Design the inboard half of a toy robot's left shin cover. x is from the leg's middle plane, where the halves meet (inboard negative); y runs back from the leg bar; z is from the floor.

The 13 mm wide bar passes through the top on y 0, with its inner face at x −8.5. A levelling link, 5.4 mm wide on y 18, reaches to x −5 and swings with the walk. Before the leg is hung on, the cover must hold this link upright. The outer half's screw bosses end at y −11.5, z 53, x 3 and at y 0, z 74, x −9.6; its locating pin is at y 30, z 82. A knee pad's 2.9 mm pegs enter on the joint at z 80 and 86.5. Its ear, 1.2 mm thick, is glued on this half's side at x −14.8, and reaches back to y −1.8 between z 77 and 92. The thigh cover sits on the same bar: its lower end, at z 88, spans y −8 to 12, and at z 92 it spans y −14.5 to 19.

Below, the foot rocks ±4.8° about z 31; at the ankle it is 25 mm wide at z 25 and 45 mm at z 12, and its instep rises to z 35 at y −24. The other leg's space starts at x −29. The bar carries all loads. 100,000 a year.

Nothing loads this piece but a child's grip, so I make it a 1.1 mm shell in injection-moulded ABS, pulled inboard.

The top rim does most of the fitting. A notch takes the bar with 0.15 mm of play. Behind it, a slot 6 mm wide leaves the link 0.3 mm at each side, enough for it to move, yet close enough to keep its upper eye in line while the leg is pushed onto its shaft. Half-round notches on the joint take the knee pad's pegs, and a flat land at x −14.8 takes its ear. Under the thigh the rim dips to z 87.4, which leaves 0.6 mm.

Two tubes meet the outer half's bosses, one on each side of the joint, and their wells hide the screw heads inboard. A socket for the pin at the rear corner keeps the seam flush, since both screws are far from it.

The lower hem is cut in a curve, so the cover hangs over the foot's sloping sides without touching them as it rocks. A round boss, 16 mm across, marks the ankle. It is cored from inside and reaches x −25, 4 mm short of the limit.

The part in CadQuery (millimetres):

```python
"""Left shin inner."""

import math
import cadquery as cq

EX, EY, EZ = cq.Vector(1, 0, 0), cq.Vector(0, 1, 0), cq.Vector(0, 0, 1)
LEFT, RIGHT = (EY, EZ, EX), (EY, EZ, -EX)
WALL = 1.2
DRAFT = 1.5  # shells
RIB_DRAFT = 0.7  # ribs and windows
BORE_DRAFT = 0.6
GROOVE_W = 0.8  # panel lines
FAR = 70  # past any skin
LOFT_STEP = 3.5
TUBE_D, WELL_D, CLEAR_D, SEAT = 6.9, 4.9, 2.6, 1.6
SPIGOT_D, SPIGOT_DEEP = 4.9, 1
RIM_PIN_D, RIM_PIN_LONG, RIM_POST_D = 1.8, 2.5, 3.8  # pins that keep a seam flush far from its screws
LEG_X = 29
ANKLE_Z = 31
LINK_Y = 18  # the levelling link lies so far behind the leg bar
# height, back, front, depth, crease, exponent
SHIN = ((17, -26, 25, 19.5, 17, 3), (38, -24, 25, 19.3, 16.3, 3), (46, -20.5, 24, 18.3, 14.3, 2.8),
        (56, -18.3, 25, 18, 12.5, 2.6),
        (66, -17.8, 31, 21, 12, 2.4), (77, -18, 35, 23.2, 12, 2.3), (88, -18, 35, 22.5, 12, 2.3), (103, -18, 30, 18, 11, 2.3))
SHIN_HEM = ((-40, 38), (-20, 38, 8), (-13.5, 34, 6), (-8.5, 20.5, 10), (8, 20.5, 10), (13.5, 27.3, 5), (40, 27.3), (40, 5), (-40, 5))
SHIN_SCOOP = ((-40, 92), (-17, 92, 3), (-11, 87.4, 6), (15, 87.4, 8), (25.5, 97, 6), (45, 99), (45, 120), (-40, 120))
ANKLE_BOSS_D, ANKLE_BOSS_X, ANKLE_DISH_D, ANKLE_ARC_D, ANKLE_ARC_DEEP = 16, 25, 11, 26, 0.2
SHIN_WALL = 1.1  # a cover only: the leg bar carries the load
SHIN_SCREWS, SHIN_PINS = ((-11.5, 53), (0, 74)), ((30, 82),)
KNEE_Y = -18.8
KNEE_EAR, KNEE_EAR_X = ((-1, 77), (8, 77.5), (17, 80, 5), (17, 91, 5), (-1, 92)), (14.8, 16)
KNEE_PEGS = (80, 86.5)
KNEE_PEG_D = 3
ANKLE_LUGS = ((0, 8.7, 4.4), (LINK_Y, 5.2, 3.3))
BAR_X = 20.5
BAR_W = 13
LINK_W = 5.4


def point(frame, a, b, c):
    return frame[0] * a + frame[1] * b + frame[2] * c


def rect(a0, a1, b0, b1, r=0):
    return (a0, b0, r), (a1, b0, r), (a1, b1, r), (a0, b1, r)


def loop(frame, outline, c, grow=0):
    """A wire round corners (a, b, radius) at height c, grown outward by grow."""
    corners = [cq.Vector(p[0], p[1]) for p in outline]
    turn = math.copysign(1, sum(p.cross(q).z for p, q in zip(corners, corners[1:] + corners[:1])))
    runs = []
    for k, p in enumerate(corners):
        into, on = (p - corners[k - 1]).normalized(), (corners[(k + 1) % len(corners)] - p).normalized()
        bend = math.atan2(into.cross(on).z, into.dot(on))
        out = (into + on).normalized().cross(EZ) * turn
        p = p + out * (grow / math.cos(bend / 2))
        r = outline[k][2] if len(outline[k]) > 2 else 0
        if r:
            r = max(r + grow * turn * math.copysign(1, bend), 0.2)
            reach = r * abs(math.tan(bend / 2))
            run = [p - into * reach, p + (on - into).normalized() * (r / math.cos(bend / 2) - r), p + on * reach]
        else:
            run = [p]
        runs.append([point(frame, q.x, q.y, c) for q in run])
    edges = []
    for run, after in zip(runs, runs[1:] + runs[:1]):
        if len(run) > 1:
            edges.append(cq.Edge.makeThreePointArc(*run))
        edges.append(cq.Edge.makeLine(run[-1], after[0]))
    return cq.Wire.assembleEdges(edges)


def prism(frame, outline, c0, c1, draft, grow=0):
    """The outline at c0, drawn out to c1; it narrows on the way by the draft, or widens if that is negative."""
    taper = abs(c1 - c0) * math.tan(math.radians(draft))
    return cq.Solid.makeLoft([loop(frame, outline, c0, grow), loop(frame, outline, c1, grow - taper)], True)


def post(frame, a, b, d, c0, c1, draft=0):
    """A round post, d across at c0, drafted like a prism."""
    base = cq.Plane(point(frame, a, b, c0), frame[0] * 0.8 + frame[1] * 0.6, frame[2] * (c1 - c0))
    long = abs(c1 - c0)
    if draft:
        solid = cq.Solid.makeCone(d / 2, d / 2 - long * math.tan(math.radians(draft)), long)
    else:
        solid = cq.Solid.makeCylinder(d / 2, long)
    return solid.moved(base.location)


def turned(origin, axis, profile, start):
    """A profile of (radius, length) drawn toward start, and revolved about the axis."""
    plane = cq.Plane(origin, start, start.cross(axis))
    return cq.Workplane(plane).polyline(profile).close().revolve(360, (0, 0, 0), (0, 1, 0)).val()


def group(*shapes):
    return cq.Workplane().newObject(shapes)


def slopes(rows):
    rates = [[(q - p) / (b[0] - a[0]) for p, q in zip(a, b)] for a, b in zip(rows, rows[1:])]
    return [rates[0], *([2 * p * q / (p + q) if p * q > 0 else 0 for p, q in zip(a, b)] for a, b in zip(rates, rates[1:])), rates[-1]]


SHIN_SLOPES = slopes(SHIN)


def lengths(steps):
    """The running total of the steps, from 0."""
    run = [0]
    for step in steps:
        run.append(run[-1] + step)
    return run


def count_to(run, s):
    return sum(v <= s for v in run)


def row_at(b):
    """The sizes at b, on curves through the rows that never overshoot them."""
    b = min(max(b, SHIN[0][0]), SHIN[-1][0])
    k = min(count_to([r[0] for r in SHIN], b), len(SHIN) - 1) - 1
    h = SHIN[k + 1][0] - SHIN[k][0]
    t = (b - SHIN[k][0]) / h
    return [(1 + 2 * t) * (1 - t) ** 2 * p + t * (1 - t) ** 2 * h * u + t * t * (3 - 2 * t) * q + t * t * (t - 1) * h * v
            for p, q, u, v in zip(SHIN[k], SHIN[k + 1], SHIN_SLOPES[k], SHIN_SLOPES[k + 1])][1:]


GIVES = (1, -1, -1, -0.6, 0)


def sunk_row(b, sink):
    """The sizes at b of a surface that lies sink under the skin; GIVES: how much of it each size takes."""
    near = [(row_at(b + sink * math.sin(t)), sink * math.cos(t)) for t in (k * math.pi / 16 for k in range(-8, 9))]
    return [(max if g * sink > 0 else min)(r[i] + g * deep for r, deep in near) if g else near[8][0][i] for i, g in enumerate(GIVES)]


def arch(middle, half, high, n, lean, until):
    """Points at even steps over a superellipse that stands on c = -1 and leans in by the draft."""
    fine = []
    for t in (until * k / 240 for k in range(241)):
        rise = abs(math.sin(t)) ** (2 / n) if abs(math.sin(t)) > 1e-9 else 0
        fine.append(cq.Vector(middle + (half - min(lean * high, half / 2) * rise) * math.copysign(abs(math.cos(t)) ** (2 / n), math.cos(t)),
                              (high + 1) * rise - 1))
    run = lengths((q - p).Length for p, q in zip(fine, fine[1:]))
    points = [fine[0]]
    for k in range(1, 14):
        s = run[-1] * k / 14
        i = count_to(run, s) - 1
        points.append(fine[i] + (fine[i + 1] - fine[i]) * ((s - run[i]) / (run[i + 1] - run[i])))
    points.append(fine[-1])
    return points, [way.normalized() * (run[-1] / 14) for way in (cq.Vector(-lean, 1), fine[-1] - fine[-2])]


def faced_section(a0, a1, high, crease, n, lean):
    """Round, but for a flat face at a0 that ends in a crease."""
    until = math.pi - math.asin((crease / high) ** (n / 2))
    half = (a1 - a0) / (1 + abs(math.cos(until)) ** (2 / n))
    points, ways = arch(a1 - half, half, high, n, lean, until)
    return points, ways, cq.Vector(points[-1].x - lean * crease, -1)


def under(sink):
    """All that lies sink or more under the skin; it reaches a little past the parting."""
    first, last = SHIN[0][0] + sink, SHIN[-1][0] - sink
    fine = []
    for k in range(161):
        b = first + (last - first) * k / 160
        fine.append((b, *sunk_row(b, sink)))
    run = lengths(math.hypot(q[0] - p[0], max(abs(v - u) for u, v in zip(p[1:], q[1:]))) for p, q in zip(fine, fine[1:]))
    count, wires = min(max(round(run[-1] / LOFT_STEP), 12), 40), []
    for k in range(count + 1):
        s = run[-1] * k / count
        i = min(count_to(run, s), 160) - 1
        b = fine[i][0] + (fine[i + 1][0] - fine[i][0]) * (s - run[i]) / (run[i + 1] - run[i])
        steep = min(max(math.hypot(1, (fine[i + 1][j] - fine[i][j]) / (fine[i + 1][0] - fine[i][0])) for j in (1, 2)), 2.5)
        tilt = math.tan(math.radians(1)) * (1 - 2 * k / count)  # drafts both ends

        def place(p, at=b):
            return point(RIGHT, p.x, at + tilt * p.y, p.y)

        points, ways, foot = faced_section(*sunk_row(b, sink), math.tan(math.radians(DRAFT)) * steep)
        wires.append(cq.Wire.assembleEdges([
            cq.Edge.makeSpline([place(p) for p in points], tangents=[place(w, 0) for w in ways],
                               parameters=list(range(len(points))), scale=False),
            cq.Edge.makeLine(place(points[-1]), place(foot)),
            cq.Edge.makeLine(place(foot), place(points[0])),
        ]))
    return cq.Solid.makeLoft(wires)


def inside(shapes, sink=WALL / 2):
    """Bosses and ribs, ended in the middle of the wall."""
    outside = cq.Workplane("YZ").rect(600, 600).extrude(-2 * FAR).val().cut(under(sink))
    return [shape.cut(outside) for shape in shapes]


def tubes(frame, sites, to=-FAR):
    """The tubes that meet the other half's bosses."""
    return [post(frame, a, b, TUBE_D, c + SPIGOT_DEEP, to, -1) for a, b, c in sites]


def wells(frame, sites):
    return [post(frame, a, b, WELL_D, c - SEAT, -FAR, -1) for a, b, c in sites]


def spigots(frame, sites):
    """The recess that centres each boss, and the hole for its screw."""
    profile = [(0, -SEAT - 1), (CLEAR_D / 2, -SEAT - 1), (CLEAR_D / 2, 0), (SPIGOT_D / 2 - 0.05, 0), (SPIGOT_D / 2 + 0.15, SPIGOT_DEEP + 0.2),
               (0, SPIGOT_DEEP + 0.2)]
    return [turned(point(frame, a, b, c), frame[2], profile, frame[0]) for a, b, c in sites]


def rim_posts(frame, places, to=FAR):
    return [post(frame, a, b, RIM_POST_D, 0, to, -RIB_DRAFT) for a, b in places]


def rim_sockets(frame, places):
    r, deep = (RIM_PIN_D + 0.1) / 2, 2.5 * RIM_PIN_LONG
    profile = [(0, -1), (r + 0.3, -1), (r + 0.3, 0), (r, 0.3), (r - deep * math.tan(math.radians(BORE_DRAFT)), deep), (0, deep)]
    return [turned(point(frame, a, b, 0), frame[2], profile, frame[0]) for a, b in places]


BAR_IN = BAR_X - LEG_X  # the leg bar's inner face, from the left leg's middle
LINK_IN = 0.2 - ANKLE_LUGS[1][1]
SHIN_SITES = ((*SHIN_SCREWS[0], 3), (*SHIN_SCREWS[1], BAR_IN - SPIGOT_DEEP - 0.1))  # the upper boss passes through the bar


def shin_cuts(frame, grow=0):
    """The scoop for the thigh and the land that the knee pad's ear is glued on; grown, they leave a wall behind them."""
    ear = [(KNEE_Y + y, *rest) for y, *rest in KNEE_EAR]
    ear = [(-30, ear[0][1]), *ear[1:3], (ear[3][0], 100), (-30, 100)]
    return [prism(frame, SHIN_SCOOP, -2, 30, -RIB_DRAFT, grow), prism(frame, ear, KNEE_EAR_X[0] - grow, 30, -1, 0.3 + grow)]


def shin_hem(frame):
    return prism(frame, SHIN_HEM, -2, 30, -RIB_DRAFT)


def ankle_cup(frame):
    return post(frame, 0, ANKLE_Z, ANKLE_BOSS_D - 2 * WALL, ANKLE_BOSS_X - 0.6 - WALL, 10, -2)


def shin_notches(frame):
    notches = [turned((0, 0, z), EY, [(0, KNEE_Y - 1), (KNEE_PEG_D / 2 + 0.05, KNEE_Y - 1), (KNEE_PEG_D / 2 + 0.05, KNEE_Y + 4), (0, KNEE_Y + 4.1)],
                      -frame[2]) for z in KNEE_PEGS]
    notches.append(prism(frame, rect(-BAR_W / 2 - 0.15, BAR_W / 2 + 0.15, 82, 91), -BAR_IN + 0.15, -1, -RIB_DRAFT))
    # this slot holds the link's eye in line with its shaft while the leg is hung on
    notches.append(prism(frame, rect(LINK_Y - LINK_W / 2 - 0.3, LINK_Y + LINK_W / 2 + 0.3, 84, 97), 0.3 - LINK_IN, -1, -RIB_DRAFT))
    return notches


def ankle_arc(frame):
    """A panel line over the ankle's boss."""
    outer, inner = (post(frame, 0, ANKLE_Z, d, 5, FAR) for d in (ANKLE_ARC_D, ANKLE_ARC_D - 2 * GROOVE_W))
    below = cq.Workplane("XY").rect(600, 600).extrude(ANKLE_Z + 6).val()
    return outer.cut(inner).cut(below).cut(under(ANKLE_ARC_DEEP))


def make_left_shin_inner():
    frame = RIGHT
    past_parting = cq.Workplane("YZ").rect(600, 600).extrude(9).val()
    ankle_boss = turned(point(frame, 0, ANKLE_Z, 0), frame[2],
                        [(0, 12), (ANKLE_BOSS_D / 2 + 0.5, 12), (ANKLE_BOSS_D / 2, ANKLE_BOSS_X - 0.8), (ANKLE_BOSS_D / 2 - 0.8, ANKLE_BOSS_X),
                         (ANKLE_DISH_D / 2, ANKLE_BOSS_X), (ANKLE_DISH_D / 2 - 0.6, ANKLE_BOSS_X - 0.6),
                         (0, ANKLE_BOSS_X - 0.6)], EZ)
    hollow = under(SHIN_WALL).cut(*shin_cuts(frame, SHIN_WALL))
    return (
        cq.Workplane(obj=under(0).cut(past_parting))
        .cut(group(ankle_arc(frame)))
        .union(group(ankle_boss))
        .cut(group(*shin_cuts(frame), shin_hem(frame)))
        .cut(group(hollow, ankle_cup(frame)))
        .union(group(*inside([*tubes(LEFT, SHIN_SITES), *rim_posts(RIGHT, SHIN_PINS)])))
        .cut(group(*wells(LEFT, SHIN_SITES), *rim_sockets(RIGHT, SHIN_PINS), *shin_notches(frame)))
        .cut(group(*spigots(LEFT, SHIN_SITES)))
    )


result = make_left_shin_inner()
```
